Behind the sliding battery tray of a rack pack, a wall must stop the tray, hold its rear end down and carry the socket that its plug enters. From the centre of the wall's front face and the case's underside, the tray's 1.2 mm side sheets stop 1 mm short at x ±117.85 with 1 mm of side play, and send tongues 24 mm high, centred at z 24, 7 mm past the face; the socket body is 30 by 19 mm at x 0, z 26, floats 1.5 mm and is screwed on from behind with M3 at x ±23. Guides touch the front face with M4 screws at x ±132.5, z 48, two M4 studs rise from the 1.2 mm floor at x ±85, 12 mm behind, the cover is at z 86, wiring behind needs access from above, a 3 g knock brings 530 N, and 3,000 are made yearly.

A single sheet of 1.2 mm galvanised steel is turret punched and folded into a Z. The foot points back 19 mm and drops over the two floor studs. The top flange points forward 15 mm, so it stiffens the upper edge without covering the wiring space.

The tongue slots are 6 by 25 mm. That leaves 2.4 mm on each side of the sheet, more than the tray's play, but only 0.5 mm above and below, which is what holds the tray down. The tray's side edges bear on the wall above and below the slots.

The socket's opening is 33 by 22 mm, for 1.5 mm of float all round. Clinch nuts take the socket's M3 screws and the guides' M4 screws. The stud holes are 5.4 mm, because their distance from the face crosses a bend. The top stops 0.5 mm below the cover.

The model, in OpenSCAD:

```openscad
// Stop wall. Its face toward the batteries lies at y = 0. The top flange points forward and leaves the wiring bay open.

$fn = 96;

HEIGHT = 87;
T = 1.2;
COVER_T = 1;
M4_FLOAT = 5.4;
// holes for self-clinching nuts
CLINCH_M3 = 4.2;
CLINCH_M4 = 5.4;
CELL_H = 94;
LANE = 45;
CELL_PLAY = 0.75; // play on each side: a battery 1.5 mm oversize still goes in
TONGUE_Z = 24;
TONGUE_SLOT = [6, 25];
TRAY_SIDE = LANE / 2 + CELL_H + CELL_PLAY + T / 2;
WALL_HALF = 148;
WALL_FLANGE = 15;
WALL_FOOT = 19;
WALL_PLAY = 0.5;
WALL_SCREW_X = 132.5;
WALL_SCREW_Z = [16, 48];
WALL_STUD = [85, 12];
DOCK_Z = 26;
SOCKET = [30, 19];
SOCKET_SCREWS = 46;
SOCKET_FLOAT = 1.5;
SIDES = [-1, 1];
eps = 0.01;

STOP_SEATS = [for (s = SIDES) [s * WALL_SCREW_X, WALL_SCREW_Z[1]]]; // the stop wall takes the upper screws; two studs hold its foot
WALL_STUDS = [for (s = SIDES) [s * WALL_STUD[0], -WALL_STUD[1]]];
SOCKET_SEATS = [for (s = SIDES) [s * SOCKET_SCREWS / 2, DOCK_Z]];

top = HEIGHT - COVER_T - WALL_PLAY;

// Centres of the two folds, as (y, z)
foot_bend = [-2 * T, 3 * T];
top_bend = [T, top - 2 * T];

// Points of a quarter-turn fold, from angle a to angle b
function bend(centre, r, a, b, steps = $fn / 4) =
    [for (i = [0 : steps])
        let (angle = a + (b - a) * i / steps)
        centre + r * [cos(angle), sin(angle)]];

// Folded sheet, drawn in (y, z)
module profile() {
    polygon(concat(
        [[-WALL_FOOT, T]],
        bend(foot_bend, 2 * T, -90, 0),
        bend(top_bend, T, 180, 90),
        [[WALL_FLANGE, top - T], [WALL_FLANGE, top]],
        bend(top_bend, 2 * T, 90, 180),
        bend(foot_bend, T, 0, -90),
        [[-WALL_FOOT, 2 * T]]
    ));
}

// Cuts a 2D shape through the upright sheet at each (x, z) point
module wall_cut(points) {
    for (p = points)
        translate([p[0], eps, p[1]])
            rotate([90, 0, 0])
                linear_extrude(height = T + 2 * eps)
                    children();
}

module stop_wall() {
    difference() {
        rotate([90, 0, 90])
            linear_extrude(height = 2 * WALL_HALF, center = true)
                profile();

        wall_cut([for (s = SIDES) [s * TRAY_SIDE, TONGUE_Z]])
            square(TONGUE_SLOT, center = true);

        wall_cut([[0, DOCK_Z]])
            square([for (size = SOCKET) size + 2 * SOCKET_FLOAT], center = true);

        wall_cut(STOP_SEATS)
            circle(d = CLINCH_M4);

        wall_cut(SOCKET_SEATS)
            circle(d = CLINCH_M3);

        for (p = WALL_STUDS)
            translate([p[0], p[1], 0])
                cylinder(d = M4_FLOAT, h = 2 * T + eps);
    }
}

stop_wall();
```
